- Red flag that shows a valve is closed. It turns with a shaft under a fixed shroud.
- Datum: lid top z = 0, shaft axis z, valve closed; mm.
- Shroud: hemisphere of 21.7 inside radius centred on the datum, with an inside flat at y = 21.4. Its two windows span ±40° about +x and −x, starting about 5 from the axis.
- Closed: red must fill both windows. After a 90° turn the red must lie behind the shroud, bar a thin edge at the crown.
- Shaft: ends at z = −1 in a 10 bore that is open at z = 0. A tang 3.9 (x) × 6 (y) rises from there to z = 8.
- A yellow cup, 19.45 outside radius with a 10.2 centre hole and its rim at z = 2, sits underneath and turns with the flag.
- The lid lifts off the shaft with flag, shroud and dome still on it; the flag must stay centred then.
- 3,000 a year, no load beyond its own weight.

A coloured moulding needs no paint, and ABS is stiff enough for an unloaded flag. The shape is an arch cut from a hemisphere, with two solid sectors of 90° joined over the crown. The windows are 80° wide, so red overlaps each edge by about 5° at the foot when closed, less toward the crown where both cuts widen for draft, and the sectors stay 5° out of sight when open. Only the thin edge of the crown can then be seen from the side.

The outside radius is 21 mm, 0.7 mm inside the shroud and 0.5 mm inside its flat. The 1.5 mm wall leaves a 19.5 mm inner radius for the yellow cup.

A central post drops to the shaft's end and enters the 10 mm bore by 1 mm, which keeps the flag centred while the lid is off the shaft. Its socket starts at 4.2 × 6.3 mm and narrows by half a degree per side for draft, still clearing the tang's tip. A chamfer at the mouth helps it find the tang. Everything releases straight along the axis.

The part in CadQuery (millimetres):

```python
"""Indicator. A red arch: it fills the shroud's windows when the valve is closed."""

from math import cos, radians, sin, tan
import cadquery as cq

LEAD_IN = 0.7
SLOT = 4
BOX_H = 50
LID_H = 21
SHAFT_D = 10
TANG_D = 6
DOME_R = 25
FLAG_R = DOME_R - 4
FLAG_WALL = 1.5
FLAG_Z = 2


def polar(r, angle):
    return r * cos(radians(angle)), r * sin(radians(angle))


SHAFT_TOP = BOX_H + LID_H - 1


def windows(angle):
    """Two sectors about the y axis, widening upwards by 1 degree."""
    sector = (
        cq.Workplane("XY", origin=(0, 0, DOME_R))
        .polyline([
            polar(7, 90 - angle),
            polar(2 * DOME_R, 90 - angle),
            polar(2 * DOME_R, 90 + angle),
            polar(7, 90 + angle),
        ])
        .close()
        .offset2D(DOME_R * tan(radians(1)), "intersection")
        .extrude(-DOME_R, taper=1)
    )
    return sector.union(sector.rotate((0, 0, 0), (0, 0, 1), 180))


foot = SHAFT_TOP - BOX_H - LID_H
socket = (
    cq.Workplane("XY", origin=(0, 0, foot))
    .placeSketch(cq.Sketch().rect(SLOT + 0.2, TANG_D + 0.3).vertices().fillet(0.6))
    .extrude(FLAG_R - 1, taper=0.5)
)
# the post stands in the lid's bush, which centres it when the lid is off
post = (
    cq.Workplane("XZ")
    .polyline([
        (0, foot),
        (SHAFT_D / 2 - 0.3, foot),
        (SHAFT_D / 2, foot + FLAG_R),
        (0, foot + FLAG_R),
    ])
    .close()
    .revolve(360, (0, 0, 0), (0, 1, 0))
)
above = cq.Workplane("XY", origin=(0, 0, FLAG_Z)).box(
    2 * DOME_R, 2 * DOME_R, DOME_R, centered=(True, True, False)
)
flag = (
    cq.Workplane("XY")
    .sphere(FLAG_R)
    .cut(cq.Workplane("XY").sphere(FLAG_R - FLAG_WALL))
    .cut(windows(45))
    .intersect(above)
    .union(post)
    .cut(socket)
)
mouth = flag.faces("<Z").val().innerWires()[0]
flag = flag.newObject(mouth.Edges()).chamfer(LEAD_IN)

result = flag
```
